Design the window through which a camera robot's lid shows its state in coloured light. The lid is 3.5 mm thick, with a 50.6 mm round hole and, about it on a 75 mm circle, four curved slots 9.6 mm wide whose end centres lie 60° apart. The lamp board's face is 13 mm below the lid's top. Four posts, 10 mm across at their roots, stand under the lid at (±36, ±36) mm from the centre. The window must spread the light evenly and fill all five openings. A shoe may press on it with 800 N. With three lids to a robot, 120 are needed a year.

Five separate windows would each need placing, so one piece fills them all: a 2 mm disc, 91 mm across, bonded under the lid, with a 50 mm round window and four 9 mm arcs rising from it. It is printed in translucent resin, which scatters the light; 120 a year don't call for a mould.

The windows have 0.3 mm of play all round and stand 0.5 mm above the lid. The disc passes just inside the posts, and its underside stays 7.5 mm above the board, room for the lamps. A pip 10 mm across marks the centre, with a groove round it.

A shoe pushes the piece away from the lid, so the bond carries it. About 2,700 mm² is glued: 800/2,700 = 0.3 MPa on average. Peeling at the edges is higher, and has to be tested.

CAD program (CadQuery, mm):

```python
"""Light ring. z counts up from the floor the robot stands on; the lid's top is at z = 225."""

import math
import cadquery as cq

LID_TOP = 225
LID_T = 3.5
LIGHT_DISC, LIGHT_ARC, LIGHT_SPAN = 50, (33, 42), 70


def polar(radius, angle):
    return radius * math.cos(math.radians(angle)), radius * math.sin(math.radians(angle))


def light_windows(z0, z1):
    inner, outer = LIGHT_ARC
    windows = cq.Workplane("XY", origin=(0, 0, z0)).circle(LIGHT_DISC / 2).extrude(z1 - z0)
    start, end = 45 - (LIGHT_SPAN / 2 - 5), 45 + (LIGHT_SPAN / 2 - 5)
    arc = (
        cq.Workplane("XY", origin=(0, 0, z0))
        .moveTo(*polar(outer, start))
        .threePointArc(polar(outer, 45), polar(outer, end))
        .tangentArcPoint(polar(inner, end), relative=False)
        .threePointArc(polar(inner, 45), polar(inner, start))
        .tangentArcPoint(polar(outer, start), relative=False)
        .close()
        .extrude(z1 - z0)
    )
    for k in range(4):
        windows = windows.union(arc.rotate((0, 0, 0), (0, 0, 1), 90 * k))
    return windows


under = LID_TOP - LID_T
ring = cq.Workplane("XY", origin=(0, 0, under - 2)).circle((2 * LIGHT_ARC[1] + 7) / 2).extrude(2)
ring = ring.union(light_windows(under, LID_TOP + 0.5))

groove = cq.Workplane("XY", origin=(0, 0, LID_TOP - 0.5)).circle(13 / 2).circle(10 / 2).extrude(1.5)
ring = ring.cut(groove)

# the pip in the middle of the disc
pip = cq.Workplane("XY", origin=(0, 0, LID_TOP)).circle(10 / 2).extrude(2).faces(">Z").edges().fillet(1.4)
result = ring.union(pip)
```
